- Three of these hold an electric motor off the end cap of a sealed steering ram, leaving room for a belt drive between them.
- Gap from motor face to cap face: 31 mm.
- One M5 screw passes through each, on a 24 mm radius round the motor shaft, at three of four quarter points. The belt leaves through the fourth.
- Between them turns a pulley with flanges 33.5 mm across.
- Screw tension: about 6 kN.
- Each screw's head, 8.5 mm across, bears on the outside of the cap through a nylon sealing washer, 5.3 × 10 × 1 mm.
- Dry inside; vibration from a boat's engine.
- 30 a year.

These set the motor square to the cap, so equal length and square ends matter most. Turning from 6061 bar gives both in one chucking: 31 mm long, 10 mm across, with a 5.5 mm bore for the M5 screw.

The pulley flange reaches 16.75 mm from the shaft and the spacer begins at 24 − 5 = 19 mm, which leaves 2.25 mm. A diameter above 14.5 mm would touch.

At the ends, 0.5 mm chamfers leave a ring 9 mm across outside the bore, about 40 mm². Under 6 kN that is 150 MPa, against 276 MPa yield, so the spacer does not yield.

The screws will not stay tight, though. Each head presses on about 35 mm² of nylon washer, which makes 173 MPa, and nylon yields at about 80 MPa: it creeps and the tension goes. Before the ram is assembled, the nylon washers must give way to stainless ones of the same size, 5.3 × 10 × 1 mm, bedded in sealant.

CAD program (CadQuery, mm):

```python
"""Motor spacer."""

import cadquery as cq

CLEAR = {3: 3.4, 4: 4.5, 5: 5.5, 6: 6.6, 8: 9, 10: 11, 12: 13}  # clearance holes
LEAD_IN = 0.5
BARREL_HALF = 127
SPIGOT = 4
MOTOR_FACE = 92
MOTOR_SPACER = (10, CLEAR[5])


def bush(outside, bore, long):
    return (
        cq.Workplane("XY")
        .circle(outside / 2)
        .extrude(long)
        .edges("%CIRCLE")
        .chamfer(LEAD_IN)
        .faces(">Z")
        .workplane()
        .hole(bore)
    )


result = bush(*MOTOR_SPACER, BARREL_HALF - SPIGOT - MOTOR_FACE)
```
